- Separates oil from seawater between the two halves of a magnetic coupling, and carries the propeller's axle.
- Datum: the front end, inside the housing; distances run rearward.
- Housing: 29 mm socket, rear face at 5 mm, six M2.5 threads on a 34 mm circle. Seal: O-ring 26 x 1.5.
- Strut carrier: slides on over the can from the rear, after it is screwed down, with a 40 mm bore; ends at 12 mm.
- Inner magnets: sweep 22.2 mm, end at 46 mm.
- Ceramic bearing sleeve: 25 mm bore, 28 mm outside, from 10.5 to 18.5 mm.
- Propeller hub: turns round the can with a 25.6 mm bore from 19.5 to 55.5 mm, then 23 mm.
- Axle: seats at 65 mm. Its stem has a 9.97 mm pilot, 3.5 mm long, then M8 x 1 to 13 mm. It must come out with the oil left in.
- The less space between the magnets, the more torque.
- Thrust 48 N both ways. 60 MPa on both sides, at most 0.8 bar apart.
- 200 a year.

The wall must be thin, non-magnetic and safe in seawater: grade 2 titanium, turned. From 23 to 24.6 mm it is 0.8 mm thick. That leaves about 0.4 mm to the corners of the inner magnets and 0.5 mm of water to the hub. At 0.08 MPa its hoop stress is 0.08 x 12.3 / 0.8, about 1 MPa, so cutting sets the thickness, not pressure. It is bored last, in a collet that supports it.

At the root the can is 27 mm across, which gives the ceramic sleeve a shoulder. The sleeve's seat and the axle's pilot are cut in one chucking, because together they set the propeller's line.

The rear end is solid and narrows to 20 mm to pass inside the hub. The axle's socket is 16 mm deep and leaves 2 mm to the oil. Its floor must be cut flat: the point of a common 7 mm drill is 2.1 mm long and would break through. Being blind, it needs no seal, and the axle can be changed at any time.

A 3 mm flange takes the six screws; the O-ring sits in a groove in the spigot.

CAD program (CadQuery, mm):

```python
"""Can."""

import cadquery as cq

SLIP = 0.05  # off a spigot that slides home or a seat that is glued
LEAD = 0.5  # lead-in chamfer
EDGE = 0.3  # broken edge
GLAND_DEEP = 1.15
GLAND_W = 2
SCREW_CLEAR = 2.9
SCREW_GRIP = 3
HOUSING_AT = 85
HOUSING_L = 58
STRUT_ANGLE = 45
CAN_SPIGOT_D, CAN_SPIGOT_L, CAN_FLANGE_D, CAN_D, CAN_BORE, CAN_L, CAN_ROOM_L = 29, 5, 39.6, 24.6, 23, 65, 47
CAN_ROOT_D, CAN_END_T, CAN_CONE_L = 27, 3, 4
CAN_AT = HOUSING_AT + HOUSING_L - CAN_SPIGOT_L
CAN_SCREW_R, CAN_SCREW_COUNT, CAN_SCREW_ANGLE = 17, 6, STRUT_ANGLE - 30
AXLE_STEM_M = 8
AXLE_STEM_PITCH = 1
AXLE_PILOT_D = 10
CAN_PILOT_L, CAN_TAPPED, CAN_DRILLED = 4, 14.5, 16  # the axle's socket is blind: it needs no seal, and the axle is changed with the oil in
AXLE_FLANGE_D = 20
WEAR_AT = 148.5
WEAR_BORE = 25
WEAR_L = 8


def gland(bore, middle, deep=GLAND_DEEP, width=GLAND_W):
    """An O-ring's groove in a spigot that goes into that bore; with a negative depth, in the bore itself."""
    return (
        cq.Workplane("XY", origin=(0, 0, middle - width / 2))
        .circle(bore / 2)
        .circle(bore / 2 - deep)
        .extrude(width)
    )


spigot, flange, seat, shoulder = CAN_SPIGOT_D - SLIP, CAN_SPIGOT_L + SCREW_GRIP, WEAR_BORE - SLIP, WEAR_AT - CAN_AT
end, core = CAN_ROOM_L + CAN_END_T, AXLE_STEM_M - AXLE_STEM_PITCH

can = (
    cq.Workplane("XZ")
    .moveTo(CAN_BORE / 2 + LEAD, 0)
    .lineTo(spigot / 2 - LEAD, 0)
    .lineTo(spigot / 2, LEAD)
    .lineTo(spigot / 2, CAN_SPIGOT_L)
    .lineTo(CAN_FLANGE_D / 2 - EDGE, CAN_SPIGOT_L)
    .lineTo(CAN_FLANGE_D / 2, CAN_SPIGOT_L + EDGE)
    .lineTo(CAN_FLANGE_D / 2, flange - EDGE)
    .lineTo(CAN_FLANGE_D / 2 - EDGE, flange)
    .lineTo(CAN_ROOT_D / 2 + 1, flange)
    .tangentArcPoint((CAN_ROOT_D / 2, flange + 1), relative=False)
    .lineTo(CAN_ROOT_D / 2, shoulder)
    .lineTo(seat / 2, shoulder)
    .lineTo(seat / 2, shoulder + WEAR_L)
    .lineTo(CAN_D / 2, shoulder + WEAR_L + 1)
    .lineTo(CAN_D / 2, end)
    .lineTo(AXLE_FLANGE_D / 2, end + CAN_CONE_L)
    .lineTo(AXLE_FLANGE_D / 2, CAN_L - EDGE)
    .lineTo(AXLE_FLANGE_D / 2 - EDGE, CAN_L)
    .lineTo(0, CAN_L)
    .lineTo(0, CAN_ROOM_L)
    .lineTo(CAN_BORE / 2, CAN_ROOM_L)
    .lineTo(CAN_BORE / 2, LEAD)
    .close()
    .revolve(360, (0, 0, 0), (0, 1, 0))
)

socket = [(0, 0), (AXLE_PILOT_D + 2 * EDGE, 0), (AXLE_PILOT_D, EDGE), (AXLE_PILOT_D, CAN_PILOT_L), (AXLE_STEM_M, CAN_PILOT_L),
          (AXLE_STEM_M, CAN_TAPPED), (core, CAN_TAPPED), (core, CAN_DRILLED), (0, CAN_DRILLED)]
can = can.cut(
    cq.Workplane("XZ")
    .polyline([(d / 2, CAN_L - deep) for d, deep in socket])
    .close()
    .revolve(360, (0, 0, 0), (0, 1, 0))
)
can = can.cut(gland(CAN_SPIGOT_D, CAN_SPIGOT_L / 2))
can = can.cut(
    cq.Workplane("XY")
    .polarArray(CAN_SCREW_R, CAN_SCREW_ANGLE, 360, CAN_SCREW_COUNT)
    .circle(SCREW_CLEAR / 2)
    .extrude(CAN_L)
)

result = can
```
